The outlet head of a pool cleaner turns half a turn at every wall. A separate wear part is wanted between it and the fixed neck below.

1. Fixed neck: 72 mm across and 5 mm high, with a 0.6 mm radius at its foot, standing on a flat shoulder that reaches out to 130 mm across. Datum: the shoulder's face.
2. Head: bore 76.9 mm, with a 0.5 mm bevel at its lower edge. Its lower face must rest 1.3 mm above the shoulder, and it can rise by 0.7 mm.
3. Both neighbours are clear polycarbonate and should not rub on each other.
4. The head turns with the pump at 40% speed. Only about 7 N mm of water swirl turns it, and 3 N mm of that is lost elsewhere, so the part must never bind, even with fine sand about.
5. The jet pushes the head sideways with 1.3 N at full speed, when a catch keeps the head from turning, and with 0.21 N while it turns.
6. It runs in chlorinated water without grease, and lifts out by hand once the head is off.
7. 40,000 are needed a year.

With 4 N mm left to turn the head, freedom matters more than a close fit. The ring is loose on both sides: 0.5 mm of play on the neck and 0.5 mm in the head's bore. If sand holds one face, the ring can turn on the other.

Acetal slides well on polycarbonate when wet and needs no grease. The section is an L. Its upright part, just under 2 mm thick and 5 mm high, takes the 1.3 N of side push. While the head turns, the push is 0.21 N: even if the ring bears all of it, at a friction coefficient of 0.3 and a radius of 38 mm, that costs 2.4 N mm of the 4 N mm. Its flange is 1.3 mm thick and 86 mm across; it carries the head at the right height and keeps it off the shoulder.

The edges at the bore and the top are bevelled, so the ring drops over the neck and the head drops over the ring. The lower bevel also clears the radius at the neck's foot; pushed right over, the ring rides up it by only 0.03 mm. The injection mould parts in the flange, which keeps the seam off the upright running face.

CAD program (OpenSCAD, mm):

```openscad
// Slip ring.
// Loose wear ring between the fixed neck and the head. z is up, and the
// shoulder's face lies at z = 140 (COLLAR_Z).

$fn = 360;

ROOT_R = 0.6;
COLLAR_Z = 140;
NECK_R = 36;
NECK_Z = 145;
SLIP_R = 38.2;
SLIP_T = 1.3;
SLIP_PLAY = 0.5;

module slip_ring() {
    bore = NECK_R + SLIP_PLAY / 2;
    rotate_extrude()
        // round the root between flange and sleeve, the only inner corner
        offset(r = -ROOT_R, $fn = 96)
            offset(delta = ROOT_R)
                polygon([
                    [bore + 0.4, COLLAR_Z],
                    [SLIP_R + 4.8, COLLAR_Z],
                    [SLIP_R + 4.8, COLLAR_Z + SLIP_T],
                    [SLIP_R, COLLAR_Z + SLIP_T],
                    [SLIP_R - 0.05, NECK_Z - 0.6],
                    [SLIP_R - 0.6, NECK_Z],
                    [bore + 0.05, NECK_Z],
                    [bore, COLLAR_Z + 3],
                    [bore, COLLAR_Z + 0.5]
                ]);
}

slip_ring();
```
